- One sheet of the stator core in an eight-pole servo motor. The core is 115 long; 1,380,000 sheets a year at 0.5 thickness.
- All sizes from the motor's axis.
- Outside: an aluminium frame bored 118.0, shrunk on hot. It should still grip at moderate warmth.
- Inside: a rotor 75.8 across, which needs at least 0.5 of running gap.
- Winding: twelve coils, each spanning 45°, one coil side to a slot. A side is 43 wires of 1.2, or 55 mm² over the enamel. The wires go in from the bore, into liners 0.5 thick closed by 0.5 wedges, at no more than about 60 per cent fill.
- Flux: up to 0.78 mWb a pole.
- A 3 mm pin in the frame, straight down, reaches in to radius 57 and sets the core's angle.
- The sheets must be joined into a solid core before the frame goes on, with nothing standing proud.

Twelve coils with two sides each need 24 slots, 15° apart. The sheet is M400-50A, punched in a progressive die: slots, grooves and bore first, the ring last.

- The bore is 77, which leaves 0.6 to the rotor. The outside is 118.1, for 0.1 of interference.
- Teeth are 3.4 wide with parallel flanks. Three of them carry a pole: 0.78 mWb over 3 x 3.4 x 115 mm² is 0.67 T on average, far from saturation, so the slots can be wide.
- A slot has about 91 mm² left inside liner and wedge, which the wires fill to 60 per cent. Its mouth is 2.4, twice the wire.
- The yoke is about 6 deep. Under the pin's keyway 3.8 remain, and half a pole's flux makes 0.9 T there.
- The keyway is 3.2 wide and clears the pin's end by 0.2.
- Four round grooves in the back take weld seams below the surface. They lie behind teeth, where the yoke has iron to spare.

CAD program (FreeCAD, mm):

```python
"""Stator lamination."""

from math import cos, radians, tan

import FreeCAD as App
import Part
from FreeCAD import Vector

SQUARE = 130
HALF = SQUARE / 2
DOWEL_D = 3
STATOR_SEAT = 118
SHEET_T = 0.5
STATOR_D, STATOR_BORE = STATOR_SEAT + 0.1, 77  # shrunk in over retaining compound, which carries torque and heat once the frame is 70 K warm
GUIDE_PIN_L = 8
GUIDE_PLAY = 0.2
SLOTS, TOOTH, SLOT_MOUTH, SLOT_TOP, SLOT_FLOOR, SLOT_R = 24, 3.4, 2.4, 39.6, 53, 1
SLOT_PITCH = 360 / SLOTS
WELD_GROOVE_R = 2


def turned(shape, angle):
    """A copy of the shape, turned about Z."""
    return shape.rotated(Vector(0, 0, 0), Vector(0, 0, 1), angle)


def outline(points):
    """A prism of the sheet's thickness from corners (u, v), or (u, v, radius) where they are rounded."""
    corners = [Vector(p[0], p[1], 0) for p in points]
    prism = Part.Face(Part.makePolygon(corners + corners[:1])).extrude(Vector(0, 0, SHEET_T))
    for u, v, *radius in points:
        if radius:
            middle = Vector(u, v, SHEET_T / 2)
            edges = [e for e in prism.Edges if e.CenterOfMass.distanceToPoint(middle) < 1e-4]
            prism = prism.makeFillet(radius[0], edges)
    return prism


def slot_side(x, inset=0):
    """Half a slot's width at x along its middle; the teeth have parallel flanks."""
    return x * tan(radians(SLOT_PITCH / 2)) - (TOOTH / 2 + inset) / cos(radians(SLOT_PITCH / 2))


def slot_corners():
    half = [(STATOR_BORE / 2 - 1, SLOT_MOUTH / 2), (SLOT_TOP, SLOT_MOUTH / 2), (SLOT_TOP, slot_side(SLOT_TOP)), (SLOT_FLOOR, slot_side(SLOT_FLOOR), SLOT_R)]
    return [(x, -y, *r) for x, y, *r in half] + half[::-1]


def guide_groove():
    """The keyway in the stack's back, which runs on the guide pin."""
    w, floor, outside = (DOWEL_D + GUIDE_PLAY) / 2, GUIDE_PIN_L + GUIDE_PLAY - HALF, -STATOR_D / 2 - 1
    return [(-w, outside), (w, outside), (w, floor, 0.3), (-w, floor, 0.3)]


# the disc's seam is turned into the guide groove
disc = turned(Part.makeCylinder(STATOR_D / 2, SHEET_T), -90)
ring = disc.cut(Part.makeCylinder(STATOR_BORE / 2, SHEET_T))

slot = outline(slot_corners())
slots = [turned(slot, SLOT_PITCH * k) for k in range(SLOTS)]

weld_groove = Part.makeCylinder(WELD_GROOVE_R, SHEET_T, Vector(STATOR_D / 2 + 0.5, 0, 0))
weld_grooves = [turned(weld_groove, 45 + SLOT_PITCH / 2 + 90 * k) for k in range(4)]

result = ring.cut(slots + weld_grooves + [outline(guide_groove())]).removeSplitter()
Part.show(result)
```
